The lever that locks a drone's arm holds itself shut, but a twig or a sleeve could lift it. I want a second latch that engages by itself when the lever closes, and that a gloved thumb can release.

Take u along the arm from its butt face, and v across it, negative toward the lever. The latch sits on the arm, on a flat at v = -32 that is 7 mm wide and runs from u = 62 to 83, with M3 threads at u = 67 and 78. The shut lever's tip ends at u = 96, and its outer face there is at v = -55. The lever is 21.6 mm wide. It swings away from the arm by 28 degrees, toward more negative v.

It should hold 50 N of lift at the lever's tip. It will be worked several times a day in mist, dust and wash water. We fit four to a drone, so 80,000 a year.

A springy hook in one piece needs no pin or spring that could clog, so I mould it in acetal, which bends often and slides well.

The foot is 3 mm thick and screwed to the flat. From it a leaf 2 mm thick and 12 mm wide rises past the lever's tip, 0.4 mm clear. Its barb reaches 2.0 mm over the tip, and sits 0.3 mm beyond the lever's outer face so that it always drops in.

To pass, the barb moves 2.0 mm. The foot juts 13.4 mm past the flat, so it gives too. With second moments of 27 mm^4 for the foot and 8 mm^4 for the leaf, their shares are as 21.8^2 x 13.4 / 27 = 236 to 20.3^3 / (3 x 8) = 349, and the foot takes 0.8 mm. The leaf bends the other 1.2 mm over about 20 mm: a strain of 3 x 2 x 1.2 / (2 x 20.3^2) = 0.9%, for some 9 N. A slope on the barb lets the closing lever push it aside. Beyond the barb the leaf runs on as a thumb piece, turned away from the lever.

A lift of 50 N acts up to 3.4 mm off the leaf's middle, and gives about 23 MPa in the leaf. The foot takes more: the edge of the outer screw's head holds it up to 15.2 mm short of the load, so it sees 50 x 15.2 / (12 x 3^2 / 6) = 42 MPa. Acetal yields at some 65 MPa, so the catch holds. The profile is drafted both ways from the middle of its width. The screws' holes run across the mould's draw, so they are drilled.

The model, in CadQuery:

```python
"""Safety catch. Clicks over the shut lever's tip; a thumb holds it aside while the lever is lifted."""

from math import copysign, radians, tan
import cadquery as cq

CLEAR = {3: 3.4, 4: 4.5, 5: 5.5, 6: 6.6, 12: 12.5}
RIDGE_DRAFT = 0.6
LEVER_BACK = -55
LEVER_TIP = 96
SAFETY_SEAT = -32
SAFETY_SCREWS = (67, 78)
SAFETY_W = 12
SAFETY_FOOT = 3
SAFETY_LEAF = 2
SAFETY_BARB = 2.4
SAFETY_U = LEVER_TIP + 0.4


def inset(points, d):
    """The polygon whose sides lie d further in."""
    way = copysign(1, sum(a[0] * b[1] - b[0] * a[1] for a, b in zip(points, points[1:] + points[:1])))
    moved = []
    for a, b, c in zip(points[-1:] + points[:-1], points, points[1:] + points[:1]):
        m, n = (cq.Vector(p[1] - q[1], q[0] - p[0]).normalized() * way for p, q in ((a, b), (b, c)))
        corner = cq.Vector(*b) + (m + n) * (d / (1 + m.dot(n)))
        moved.append((corner.x, corner.y))
    return moved


def rounded_outline(corners, z=0):
    """An outline whose corners are (x, y, radius)."""
    points = [cq.Vector(x, y, z) for x, y, _ in corners]
    face = cq.Face.makeFromWires(cq.Wire.makePolygon(points, close=True))
    for point, (_, _, r) in zip(points, corners):
        if r:
            vertex = min(face.Vertices(), key=lambda v: (v.Center() - point).Length)
            face = face.fillet2D(r, [vertex])
    return face.outerWire()


def drafted_both_ways(corners, half):
    """An outline of (x, y, radius) that is widest at the parting, and runs so far to each side of it."""
    narrow = [(*at, corner[2]) for at, corner in zip(inset([corner[:2] for corner in corners], half * tan(radians(RIDGE_DRAFT))), corners)]
    upper, lower = (
        cq.Solid.makeLoft([rounded_outline(corners), rounded_outline(narrow, way * half)], True)
        for way in (1, -1)
    )
    return cq.Workplane(obj=upper).union(cq.Workplane(obj=lower))


def safety_catch_moulding():
    heel, back, top, hook = SAFETY_SCREWS[0] - 5, SAFETY_U + SAFETY_LEAF, SAFETY_SEAT - SAFETY_FOOT, LEVER_BACK - 0.3
    side = [(heel, SAFETY_SEAT, 0), (back, SAFETY_SEAT, 3), (back, hook - 6, 3), (back + 3, hook - 13, 0.6), (SAFETY_U + 3, hook - 13.8, 0.6), (SAFETY_U, hook - 6, 0),
            (SAFETY_U - SAFETY_BARB, hook - 0.8, 0), (SAFETY_U - SAFETY_BARB, hook, 0), (SAFETY_U, hook, 0), (SAFETY_U, top, 1.5), (heel, top, 1)]
    return drafted_both_ways(side, SAFETY_W / 2)


SAFETY_HOLES = (
    cq.Workplane("XZ", origin=(0, SAFETY_SEAT, 0))
    .pushPoints([(x, 0) for x in SAFETY_SCREWS])
    .circle(CLEAR[3] / 2)
    .extrude(SAFETY_FOOT + 2)
)

result = safety_catch_moulding().cut(SAFETY_HOLES)
```
